Two of these blades make one rotor of a camera drone, turning anticlockwise seen from above. They fold for transport.

Datum: hinge axis, which is vertical and 24 mm from the rotor axis; x points to the tip, and z = 0 is the middle of the hinge gap.
- The hinge fork is 6 mm high with ears 12 mm wide. A screw shoulder of 3.95 mm passes through it, and a 0.8 mm washer lies on each side of the blade.
- The disc is 381 mm across.
- A pair must lift 36.5 N at 7,850 rpm on 0.82 N m.
- The blade must swing at least 90° either way, past the hub's block, which is 15 mm wide with 2 mm corners and begins 8 mm inboard of the hinge axis. The motor turns below, so nothing may hang lower than z = -9 near the hinge.
- Outdoor use, 0 to 40 °C.
- 2,000 a year.

The twisted shape and the volume call for injection moulding. Glass-filled PA6-GF30 gives the stiffness.

The tip lies 190.5 - 24 = 166.5 mm from the hinge. It moves at 157 m/s, while the inner part moves far slower. The pitch therefore falls from 19° near the root to 8.5° at the tip, and the chord from 34.4 to 13.4 mm. Thickness falls from 3.1 to 1.5 mm, which also keeps mass away from the tip. The leading edge is on the +y side for anticlockwise turning.

About 10 g at a mean radius of 90 mm pulls with 0.010 x 0.090 x 822² = 610 N. The neck, 11.4 x 3.8 mm, has about 34 mm², so it bears 18 MPa before the bending from lift.

The root is flat, 12 mm wide and 4.4 mm thick, which fills the fork between its washers. Its 4.2 mm hole turns freely on the screw, so the pull itself straightens the blade.

The model, in CadQuery:

```python
"""Anticlockwise blade."""

import math
import cadquery as cq

PROP_D = 381
HINGE_R = 24
HUB_W = 12
ROOT_T = 4.4
ROOT_L = 11
HINGE_HOLE = 4.2
BLADE_ROWS = [  # from the hinge, leading edge, trailing edge, pitch angle, thickness, rise
    (7, 5, -5, 0, 3.4, 0),
    (12, 5.6, -5.8, 2, 3.8, 0),
    (17, 8.5, -10.5, 13, 3.6, 0),
    (21, 10.7, -17.5, 18, 3.3, 0),
    (24, 11, -21.5, 19, 3.1, 0.1),
    (44, 10.4, -19.5, 18, 2.8, 0.4),
    (74, 9.5, -16.2, 14.5, 2.4, 1),
    (114, 8.2, -12, 11.3, 2, 1.6),
    (PROP_D / 2 - HINGE_R, 6.5, -6.8, 8.5, 1.5, 2.5),
]
CAMBER = 0.05  # with the pitch angles, for 36.5 N a rotor at 7850 rpm


def tan(degrees):
    return math.tan(math.radians(degrees))


def evenly(rows, count):
    """Rows at even steps, on curves that pass through the given ones and never overshoot them."""
    steps = [math.hypot(b[0] - a[0], max(abs(b[1] - a[1]), abs(b[2] - a[2]))) for a, b in zip(rows, rows[1:])]
    rates = [[(v - u) / h for u, v in zip(a, b)] for a, b, h in zip(rows, rows[1:], steps)]
    slopes = [rates[0], *([2 * p * q / (p + q) if p * q > 0 else 0 for p, q in zip(a, b)] for a, b in zip(rates, rates[1:])), rates[-1]]
    run, out = [sum(steps[:k]) for k in range(len(steps) + 1)], []
    for i in range(count):
        s = run[-1] * i / (count - 1)
        k = max(j for j in range(len(steps)) if run[j] <= s)
        t, h = (s - run[k]) / steps[k], steps[k]
        out.append([(1 + 2 * t) * (1 - t) ** 2 * a + t * (1 - t) ** 2 * h * p + t * t * (3 - 2 * t) * b + t * t * (t - 1) * h * q
                    for a, b, p, q in zip(rows[k], rows[k + 1], slopes[k], slopes[k + 1])])
    return out


def blade_stations():
    """Sections close together at the shoulder, wider apart toward the tip."""
    rows = evenly(BLADE_ROWS, 65)
    return [rows[k] for k in (0, 1, 2, 3, 4, 5, 6, 7, 8, 9, 10, 11, 12, 14, 17, 21, 26, 32, 39, 47, 55, 64)]


def chord_point(station, share, hand):
    """A point of a section's camber line: share runs from -1 at the trailing edge to 1 at the leading edge."""
    x, lead, trail, pitch, thickness, rise = station
    y = (lead + trail) / 2 + (lead - trail) / 2 * share
    return cq.Vector(x, hand * y, rise + y * tan(pitch) + CAMBER * (lead - trail) * min(pitch / 10, 1) * (1 - share * share))


hand = 1

sections = []
for station in blade_stations():
    turns = [math.radians(90 + 18 * k) for k in range(21)]
    points = [chord_point(station, math.cos(t), hand) + cq.Vector(0, 0, station[4] / 2 * math.sin(t) * (1 + 0.25 * math.cos(t))) for t in turns]
    seam = (points[1] - points[-2]) * 0.5
    middle = (points[11] - points[9]) * 0.5
    halves = [cq.Edge.makeSpline(points[:11], tangents=[seam, middle], parameters=list(range(11)), scale=False),
              cq.Edge.makeSpline(points[10:], tangents=[middle, seam], parameters=list(range(11)), scale=False)]
    sections.append(cq.Wire.assembleEdges(halves))
blade = cq.Workplane(obj=cq.Solid.makeLoft(sections))

result = (
    cq.Workplane("XY")
    .moveTo(0, -HUB_W / 2)
    .lineTo(ROOT_L, -HUB_W / 2)
    .lineTo(ROOT_L, HUB_W / 2)
    .lineTo(0, HUB_W / 2)
    .threePointArc((-HUB_W / 2, 0), (0, -HUB_W / 2))
    .close()
    .moveTo(0, 0)
    .circle(HINGE_HOLE / 2)
    .extrude(ROOT_T / 2, both=True)
    .union(blade)
)
```
